This spring carries an 88 kg walker from the ankle mount to the toes of a prosthetic foot. Datum: floor and vertical ankle axis.

The mount's flat seat slopes 38° down rearwards. Its M10 bolt crosses it squarely, 7.1 mm behind the axis and 115.6 up. A 5 mm dowel stands 18 mm up-slope of the bolt, 7 deep. The nut plate bears 11.5 mm below the seat, with a 13.9 × 16.9 mm boss. Shells up to 44 mm wide are glued round both.

A 1 mm bond joins the toes to the sole spring beneath: mid-plane 5.4 up at 124 ahead, rising 10° forwards. Four 4.05 mm pins enter 2 mm, ±12.5 across, 18 and 32 along. Both tips are 3 mm thick and 8.2 apart at the caps' mouths, 124 ahead, and 2.2 thick and 9.2 apart at their ends, on a 23.5 mm radius centred 143.5 ahead. Each is bound to the sole spring with aramid tape, inside a glued cap.

The mount should sink 5 mm under 1,000 N; each toe yields alone. Proof: 2,240 N at 104 ahead; twice that unbroken. 3,000 yearly.

A straight leaf from axis to ball has 104 mm to bend. Taken back and round in a C, the keel has over 190 mm between pad and ball, and lets the mount sink.

It is carbon and epoxy, laid up as a wide C-shaped blank, cured in a heated matched tool and then milled to outline. Thickness follows the moment: 15 mm at the back of the C, 8 at 17 ahead, 3.7 at the ball. At 17 ahead, 2,240 × 87 / (39 × 8² / 6) = 470 MPa, against about 1,000. Twice the load leaves 6% at best, so it must be tested.

A 2.5 mm slot runs from the toes to the foot of the C, so each toe bends alone. The C is 45 mm wide at the pad and narrows to a 30 mm waist. A 14 × 17 mm eye in the pad keys the nut plate, and chamfers beside the toe slot spare the wrap.

The part in CadQuery (millimetres):

```python
"""Keel."""

from math import asin, cos, radians, sin, tan
import cadquery as cq

PAD_SLOPE = 38
PAD_THICK = 11.5
PAD_HEIGHT = 106.5  # of its underside, on the ankle axis
PAD_RADIUS = 22.5  # of its nose, about the ankle axis
PAD_FLAT = 36  # down the slope from the axis to where the C begins
KEEL_ROWS = [(36.5, 76, 11.9), (41.4, 67.3, 13.5), (43.6, 57, 15), (42.1, 50.8, 15), (37.8, 45.5, 13.8), (29, 41, 12.2), (10, 34.6, 10.2),
             (-17, 26.2, 8), (-48, 17.8, 6), (-80, 11, 4.6), (-104, 8.4, 3.7)]
WAIST, WAIST_AT = 15, 34  # half width at the foot of the C, and the y at which it is reached
FLANK_FROM, FLANK_TO, FLANK_BLEND = 57, 97, 20  # heights between which the C widens from the waist to the pad
BACK_FROM, BACK_ANGLE, BACK_BLEND = 32, 23, 5  # the back corners of the C are bevelled
SPINE_FROM, SPINE_ANGLE = 53, 38  # from this y the bevels close in more steeply
KEEL_PLAN = [(17.7, 8), (22.4, -32), (26.5, -72)]  # half width and y, from the waist to the ball of the foot
HEEL_END = 64.5
BALL_HALF, BALL_AT = 28.3, -104
TOE_RADIUS, TOE_CENTRE = 23.5, -143.5
EDGE_ROUND = 0.8
BLANK_HALF = 31  # of the spring's side profile, before the outline trims it
TOE_ROOT = (-124, 5.4)
TOE_SPRING = 10
TOE_THICK = 3  # each spring, at the cap's mouth
TOE_TAPER = 1  # degrees by which each spring thins toward its tip
TOE_RUN = 47  # of the untrimmed springs
BOND_THICK = 1
PIN_DIA = 4
PIN_ACROSS, PIN_RUNS = 12.5, (18, 32)
WRAP_FROM = 1.5
TOE_EASE, EASE_OFFSET = 0.6, 1  # the chamfer that spares the wrap beside the slot, and its cutter's distance from the slot's wall
SLOT = 2.5
KEEL_SLOT_END = 37  # along the keel's leg
LEG_SLOPE = 15  # the keel's slot is cut square to its leg
FLARE_FROM, FLARE_TO, FLARE_HALF = -109, -121, 4.1
FLARE_DRAFT = 0.6
EDGE_BREAK = 0.3
DOWEL_AT = -18
DOWEL_DIA = 5
DOWEL_DEPTH = 8  # of each of its two holes
EYE_WIDTH, EYE_SPAN = 14, 3  # the oblong hole in the pad
PAD = cq.Location((0, 0, PAD_HEIGHT), (1, 0, 0), -PAD_SLOPE)
SEAT = PAD * cq.Location((0, 0, PAD_THICK))
TOES = cq.Location((0, *TOE_ROOT), (1, 0, 0), -TOE_SPRING)
PINS = [(side * PIN_ACROSS, -run) for side in (1, -1) for run in PIN_RUNS]  # in the toes' frame
LEG = cq.Location((0, FLARE_FROM, TOE_ROOT[1]), (1, 0, 0), LEG_SLOPE) * cq.Location((0, -FLARE_FROM, 0))
PAD_RUN = PAD_RADIUS / cos(radians(PAD_SLOPE)) + PAD_THICK * tan(radians(PAD_SLOPE)) + 1.5  # of the untrimmed pad
FAR = 200


def side_point(frame, y, z):
    """A point of a tilted frame, as seen from the side."""
    return (frame * cq.Location((0, y, z))).toTuple()[0][1:]


def toe_point(run, outer=True):
    """A point on the keel, so far ahead of the caps' mouths, in the toes' frame."""
    return -run, BOND_THICK / 2 + outer * (TOE_THICK - run * tan(radians(TOE_TAPER)))


def spring_curve(frame, points, outer):
    """The points and end tangents of the curved part of one face, from the pad to the toes."""
    start = cq.Vector(*side_point(frame, PAD_FLAT, 0))
    root, tip = (cq.Vector(*side_point(TOES, *toe_point(run, outer))) for run in (0, TOE_RUN))
    way = cq.Vector(cos(radians(PAD_SLOPE)), -sin(radians(PAD_SLOPE)))
    return [start, *points, root], [way, (tip - root).normalized()]


def side_profile():
    """The section of the spring between its two faces."""
    # The tool face runs through the rows, and the other face lies one thickness behind
    tool, tool_ways = spring_curve(PAD, [cq.Vector(y, z) for y, z, _ in KEEL_ROWS], True)
    curve = cq.Edge.makeSpline(tool, tool_ways, scale=False)
    behind = []
    chord = 0  # the spline's parameter is the summed distance between its points
    for last, point, (_, _, thick) in zip(tool, tool[1:], KEEL_ROWS):
        chord += (point - last).Length
        behind.append(point + cq.Vector(0, 0, 1).cross(curve.tangentAt(chord, mode="parameter")) * thick)
    back, back_ways = spring_curve(SEAT, behind, False)
    return (
        cq.Workplane("YZ", origin=(-BLANK_HALF, 0, 0))
        .moveTo(*side_point(PAD, -PAD_RUN, 0))
        .lineTo(tool[0].x, tool[0].y)
        .spline(tool[1:], tangents=tool_ways, scale=False, includeCurrent=True)
        .lineTo(*side_point(TOES, *toe_point(TOE_RUN, True)))
        .lineTo(*side_point(TOES, *toe_point(TOE_RUN, False)))
        .lineTo(back[-1].x, back[-1].y)
        .spline(back[-2::-1], tangents=[way * -1 for way in back_ways[::-1]], scale=False, includeCurrent=True)
        .lineTo(*side_point(SEAT, -PAD_RUN, 0))
        .close()
    )


def keel_plan():
    """The outline of the keel's lower leg, seen from above."""
    # From the ball of the foot round to the toe tip: two tangent arcs
    length, step = BALL_AT - TOE_CENTRE, BALL_HALF - TOE_RADIUS
    flank = (length**2 + BALL_HALF**2 - TOE_RADIUS**2) / (2 * step)
    turn = asin(length / (flank - TOE_RADIUS))
    return (
        cq.Workplane("XY")
        .moveTo(0, HEEL_END)
        .lineTo(WAIST, HEEL_END)
        .lineTo(WAIST, WAIST_AT)
        .spline([*KEEL_PLAN, (BALL_HALF, BALL_AT)], tangents=[(0, -1), (0, -1)], includeCurrent=True)
        .tangentArcPoint((TOE_RADIUS * cos(turn), TOE_CENTRE - TOE_RADIUS * sin(turn)), relative=False)
        .tangentArcPoint((0, TOE_CENTRE - TOE_RADIUS), relative=False)
        .mirrorY()
    )


def flare_half(y):
    """Half the gap between the toes."""
    return FLARE_HALF + (FLARE_TO - y) * tan(radians(FLARE_DRAFT))


def toe_slot(end):
    """The slot from the toes back to y = end. It opens out between the toes to make room for the caps."""
    tip = TOE_CENTRE - TOE_RADIUS - 5
    edge = [(SLOT / 2, FLARE_FROM), (FLARE_HALF, FLARE_TO), (flare_half(tip), tip)]
    return (
        cq.Workplane(cq.Plane(LEG))
        .moveTo(-SLOT / 2, end)
        .threePointArc((0, end + SLOT / 2), (SLOT / 2, end))
        .polyline([*edge, *[(-x, y) for x, y in edge[::-1]]], includeCurrent=True)
        .close()
    )


def ease_line():
    """Where the chamfer runs along the left toe of the keel: its two ends on the outer face, in the toes' frame."""
    ends = [toe_point(run) for run in (WRAP_FROM, TOE_RUN)]
    return [cq.Vector(flare_half(side_point(TOES, y, z)[0]) - EASE_OFFSET, y, z) for y, z in ends]


def toe_chamfer():
    # What the chamfer takes off the left toe
    root, tip = ease_line()
    face = cq.Plane(origin=(root + tip) * 0.5, xDir=tip - root, normal=cq.Vector(1, 0, 0).cross(root - tip))
    length = (tip - root).Length
    depth = 2.5 * TOE_EASE
    top = 2 * (EASE_OFFSET + 2 * TOE_EASE)
    bottom = top - 2 * depth
    return (
        cq.Workplane(cq.Plane(TOES * cq.Location(face)))
        .workplane(offset=TOE_EASE)
        .slot2D(length + top, top)
        .workplane(offset=-depth)
        .slot2D(length + bottom, bottom)
        .loft(ruled=True)
    )


def make_trim(middle):
    """The outline that trims the spring, from the front and from above."""
    flank = [(WAIST, middle), (WAIST, FLANK_FROM), (PAD_RADIUS, FLANK_TO), (PAD_RADIUS, FAR)]
    spine = PAD_RADIUS - (SPINE_FROM - BACK_FROM) * tan(radians(BACK_ANGLE))
    bevel = (
        cq.Workplane("XY")
        .polyline([
            (PAD_RADIUS, BACK_FROM),
            (spine, SPINE_FROM),
            (spine - WAIST * tan(radians(SPINE_ANGLE)), SPINE_FROM + WAIST),
            (FAR, SPINE_FROM + WAIST),
            (FAR, BACK_FROM),
        ])
        .close()
        .extrude(FAR)
    )

    def on_bevel(edge):
        """Whether an edge runs up the side of a back bevel."""
        centre = edge.Center()
        x = PAD_RADIUS - (centre.y - BACK_FROM) * tan(radians(BACK_ANGLE))
        return edge.BoundingBox().zlen > 1 and abs(abs(centre.x) - x) < 0.01

    return (
        cq.Workplane("XZ")
        .polyline([*flank, *[(-x, z) for x, z in flank[::-1]]])
        .close()
        .extrude(HEEL_END, both=True)
        .edges(cq.selectors.BoxSelector((-FAR, -1, FLANK_FROM - 1), (FAR, 1, FLANK_TO + 1)))
        .fillet(FLANK_BLEND)
        .intersect(
            cq.Workplane("XY")
            .center(0, HEEL_END / 2)
            .slot2D(HEEL_END + 2 * PAD_RADIUS, 2 * PAD_RADIUS, 90)
            .extrude(FAR)
        )
        .union(keel_plan().extrude(middle))
        .cut(bevel)
        .cut(bevel.mirror("YZ"))
        .edges()
        .filter(on_bevel)
        .fillet(BACK_BLEND)
    )


def make_keel():
    """The main spring: split from the toes to the foot of the C, and solid from there to the pad."""
    middle = FLANK_FROM - 5
    keel = side_profile().extrude(2 * BLANK_HALF).intersect(make_trim(middle))
    # The edges where the spring's two faces meet its trimmed side
    keel = (
        keel.faces("not %CYLINDER")
        .filter(lambda f: abs(f.Center().x) < 1)
        .edges("not |X")
        .fillet(EDGE_ROUND)
    )
    chamfer = toe_chamfer()
    pins = cq.Workplane(cq.Plane(TOES)).pushPoints(PINS).circle(PIN_DIA / 2).extrude(2 * TOE_THICK)
    seat = cq.Workplane(cq.Plane(SEAT))
    eye = seat.slot2D(EYE_SPAN + EYE_WIDTH, EYE_WIDTH, 90).extrude(PAD_THICK + 1, both=True)
    keel = (
        keel.cut(toe_slot(KEEL_SLOT_END).extrude(middle - 10, both=True))
        .cut(chamfer)
        .cut(chamfer.mirror("YZ"))
        .cut(pins)
        .cut(eye)
    )
    return (
        keel.copyWorkplane(cq.Workplane(cq.Plane(SEAT)))
        .pushPoints([(0, DOWEL_AT)])
        .cskHole(DOWEL_DIA, DOWEL_DIA + 2 * EDGE_BREAK, 90, depth=DOWEL_DEPTH)
    )


result = make_keel()
```
